- A reduction wheel in a servo's gear train, fixed on a pinion shaft at 326 rpm.
- Datum: the shoulder it sits on, z = 0; the wheel goes on from above.
- Shaft: a ground step of 8.015 mm from z = 0 to 2. Above it are 12 teeth of module 0.6, shift +0.4, turned down to 7.5 mm.
- Driving pinion: 12 teeth, module 0.5, shift +0.4, 16.5 mm away, passing the whole height.
- Room: a turning wheel ends at z = −0.5 and the housing's roof starts at 4.5. A shaft of Ø9.2 turns 18.9 mm away.
- Passes 3.0 N·m at stall, in both directions, in grease.
- Wanted: 600 a year.

There are 5 mm between the wheel below and the roof, so the wheel is a plain disc 4 mm thick with no hub. The centre distance gives 2 × 16.5 / 0.5 − 12 = 54 teeth. A shift of −0.4 matches the pinion's and keeps the tip at 27.6 mm, 0.5 mm clear of the neighbouring shaft.

The tooth force is 3.0 / 0.0135, or about 220 N. Hardened 16MnCr5 bears that on a 4 mm face. The blank is turned, broached, hobbed, hardened and ground in its pilot.

The bore does two jobs. Its lower 2.2 mm is an 8.0 mm pilot, pressed by 0.015 mm on the ground step, and this centres the wheel. The upper 1.8 mm is broached to the shaft's own tooth form and takes the torque at about 87 MPa if the teeth share evenly. Small play there allows for movement in hardening; retaining compound fills it.

CAD program (CadQuery, mm):

```python
"""Second wheel."""

import math
import cadquery as cq

DECK = -6
STAGES = {4: (0.9, 12, 42), 3: (0.6, 12, 51), 2: (0.5, 12, 54), 1: (0.4, 13, 62)}
SHIFT, BACKLASH, PRESSURE_ANGLE = 0.4, 0.04, 20
TOPPING = 0.1  # modules off the pinions' tips, which leaves a land of 0.4 module or more for the case
GAP = 0.5


def polar(centre, radius, angle):
    return centre[0] + radius * math.cos(math.radians(angle)), centre[1] + radius * math.sin(math.radians(angle))


def tip_d(module, teeth, shift):
    return module * (teeth + 2 + 2 * shift - 2 * TOPPING * (shift > 0))


WHEELS = {"third": (3, 10, 11.2, 4.5, 13.5), "second": (2, 6.6, 7.5, 14, 18), "first": (1, 5.5, 6.2, DECK + GAP, -1.5)}
PILOTS = {"third": (12, 3), "second": (8, 2), "first": (6.6, 2)}  # diameter and length
PILOT_EDGE, PILOT_RUN_OUT = 0.15, 0.2  # the bore is deeper than the step is long
SPLINE_PLAY, SPLINE_TIP_PLAY = 0.06, 0.2  # room for what hardening moves; retaining compound fills it
SPLINES = {name: larger for name, (_, _, larger, _, _) in WHEELS.items()}
TEETH = {"third": (*STAGES[4][:2], SHIFT),
         "second": (*STAGES[3][:2], SHIFT),
         "first": (*STAGES[2][:2], SHIFT)}


def gear_outline(module, teeth, shift, between=None, thinning=BACKLASH):
    """Involute teeth, the first one on +x. between: the two diameters that a spline of these teeth is cut down to."""
    alpha = math.radians(PRESSURE_ANGLE)
    base = module * teeth / 2 * math.cos(alpha)
    root, tip = (d / 2 for d in between or (module * (teeth - 2.5 + 2 * shift), tip_d(module, teeth, shift)))
    involute = lambda angle: math.tan(angle) - angle
    at_base = (math.pi / 2 + 2 * shift * math.tan(alpha) - thinning / module) / teeth + involute(alpha)
    half = lambda r: math.degrees(at_base - involute(math.acos(min(base / r, 1))))
    start = base if base - root > 0.05 else root
    radii = [start + (tip - start) * f for f in (0, 0.15, 0.4, 0.7, 1)]
    outline = cq.Workplane("XY").moveTo(*polar((0, 0), root, -half(start)))
    for k in range(teeth):
        at = lambda r, angle: polar((0, 0), r, 360 * k / teeth + angle)
        if start > root:
            outline = outline.lineTo(*at(start, -half(start)))
        outline = (
            outline.spline([at(r, -half(r)) for r in radii[1:]], includeCurrent=True)
            .threePointArc(at(tip, 0), at(tip, half(tip)))
            .spline([at(r, half(r)) for r in radii[-2::-1]], includeCurrent=True)
        )
        if start > root:
            outline = outline.lineTo(*at(root, half(start)))
        outline = outline.threePointArc(at(root, 180 / teeth), at(root, 360 / teeth - half(start)))
    return outline.close()


def spline_hole(name):
    """A wheel's bore: the teeth of the pinion that carries it, shortened."""
    return gear_outline(*TEETH[name], between=(WHEELS[name][1], SPLINES[name] + SPLINE_TIP_PLAY), thinning=BACKLASH - SPLINE_PLAY)


name = "second"

stage, *_, z0, z1 = WHEELS[name]
module, _, teeth = STAGES[stage]
pilot_r, pilot_depth = PILOTS[name][0] / 2, PILOTS[name][1] + PILOT_RUN_OUT

pilot_bore = (
    cq.Workplane("XZ")
    .polyline([(0, 0), (pilot_r + PILOT_EDGE, 0), (pilot_r, PILOT_EDGE), (pilot_r, pilot_depth), (0, pilot_depth)])
    .close()
    .revolve(360, (0, 0), (0, 1))
)

result = (
    gear_outline(module, teeth, -SHIFT)
    .extrude(z1 - z0)
    .cut(pilot_bore)
    .cut(spline_hole(name).extrude(z1 - z0))
)
```
